Wires cross a robot joint through the middle of its hollow motor shaft, which spins at 2,020 rpm. They need a quiet passage that turns with the joint's output and also carries the output's angle to an encoder at the rear.

From the front mouth, z = 0:
- 0 to 11.3: a 15 mm hole in the output flange, bonded. Behind it the hole opens to 37 mm.
- 12.5 to 125.1: the motor shaft, 21 mm inside.
- 132.4 to 136.4: a ball bearing, 15 mm bore.
- 137.1 to 144.6: the encoder's ring, 15 mm bore, held by an M3 set screw at 142.1. The rear mouth is flush with it.

A nylon guard snaps into each mouth: a 12 mm shank, with a 12.4 mm barb 3.5 mm in. Two twisted pairs run through and take up 360° of twist each way. Loads are only bearing drag and the wires. 3,000 a year.

Several close diameters on one axis, and hardly any load: a turned tube in 6061-T6, 144.6 mm long.

The bore is 12 mm, as the guards ask. The outside is 16 mm, which leaves 2.5 mm all round to the spinning shaft. The front 11.3 mm are turned down to 14.94 mm, 0.06 under the flange's hole for the glue. The shoulder behind meets the flange and sets how far the tube goes in, so the encoder's ring ends up at its height.

From 128 mm on, the outside is 14.99 mm, a sliding fit for bearing and ring. Both must come off over the rear end for service, and on a plain seat they could jam: the set screw raises a burr on the tube, and the fit has only 0.01 mm of play. So a relief is turned under the screw, 14.6 mm across from 140.6 to 143.6 mm, which gives the burr 0.2 mm of room. That leaves 1 mm of wall where it overlaps the guard's groove.

Inside each mouth a groove, 12.6 mm across and 2 wide, starts 3.3 mm in and catches the guard's barb. The wall is thinnest there, at 1.2 mm in front, and at 1 mm in the rear under the relief. The mouths are chamfered.

The part in FreeCAD (millimetres):

```python
"""Large cable tube. Its front mouth lies at z = -90.8, its rear mouth at z = 53.8."""

import FreeCAD as App
import Part
from FreeCAD import Vector

BOND = 0.06
SEAT = 0.01  # step of the bearing fits, over or under size
PILOT = 1.5  # spigot that centres a flange in a port
BEARING_W = 7
PRELOAD_H = 1.2


class SHIELD:
    t, spigot = 4, 2


class BOARD:
    t, above = 1.6, 13


class SINK:
    t, above = 3, 3


class CABLE_TUBE:
    d, bore, end, relief = 16, 12, 15, 14.6
    groove, groove_at, groove_w = 12.6, 3.3, 2


class MAGNET_RING:
    track, h, above, screw = 2.5, 7.5, 1.5, 3


class LARGE:
    """A joint module. Its origin is where the joint's axis, z, meets the port's, x; the output looks down, the cap up."""
    out, hub = 89.3, 17

    class gear:
        long = 42

    class motor:
        stack, ends = 34, 5.5

    z_gear = -out + hub
    z_brim = z_gear + gear.long
    z_stack = z_brim + 2 + motor.ends
    z_stack_end = z_stack + motor.stack
    z_seat = z_stack_end + motor.ends + 1.5 + SHIELD.spigot
    z_shield = z_seat + SHIELD.t
    z_front_bearing = z_gear + 1 - BEARING_W
    z_board = z_shield + BOARD.above
    z_sink = z_board + BOARD.t + SINK.above
    z_deck = z_sink + SINK.t
    z_tube_end = z_deck + MAGNET_RING.above + MAGNET_RING.h


def corners(outline):
    """An outline of (diameter, z) or (diameter, z, chamfer) as points (radius, z)."""
    points, out = [Vector(row[0] / 2, 0, row[1]) for row in outline], []
    for k, row in enumerate(outline):
        here, sides = points[k], (points[k - 1], points[(k + 1) % len(points)])
        out += [here + (side - here).normalize() * row[2] for side in sides] if len(row) > 2 else [here]
    return out


def half_section(outline):
    points = corners(outline)
    return Part.Face(Part.makePolygon(points + [points[0]]))


def cable_tube_outline(m):
    """The relief keeps the burr of the magnet ring's set screw below the seat, so that ring and bearing come off."""
    t, front, seat = CABLE_TUBE, -m.out - PILOT, m.z_front_bearing - PRELOAD_H
    screw = m.z_deck + MAGNET_RING.above + (MAGNET_RING.track + MAGNET_RING.h) / 2
    start, end = screw - MAGNET_RING.screw / 2, screw + MAGNET_RING.screw / 2
    return [(t.bore, front, 0.6), (t.end - BOND, front, 0.3), (t.end - BOND, seat), (t.d, seat), (t.d, m.z_board), (t.end - SEAT, m.z_board),
            (t.end - SEAT, start), (t.relief, start), (t.relief, end), (t.end - SEAT, end), (t.end - SEAT, m.z_tube_end, 0.3), (t.bore, m.z_tube_end, 0.6)]


def guard_grooves(m):
    """Inside both mouths of the cable tube, for the barbs of the wire guards."""
    t = CABLE_TUBE
    return [(mouth + inward * t.groove_at, mouth + inward * (t.groove_at + t.groove_w)) for mouth, inward in ((-m.out - PILOT, 1), (m.z_tube_end, -1))]


m = LARGE

tube = half_section(cable_tube_outline(m)).revolve(Vector(0, 0, 0), Vector(0, 0, 1), 360)
for ends in guard_grooves(m):
    tube = tube.cut(Part.makeCylinder(CABLE_TUBE.groove / 2, CABLE_TUBE.groove_w, Vector(0, 0, min(ends))))

result = tube
Part.show(result)
```
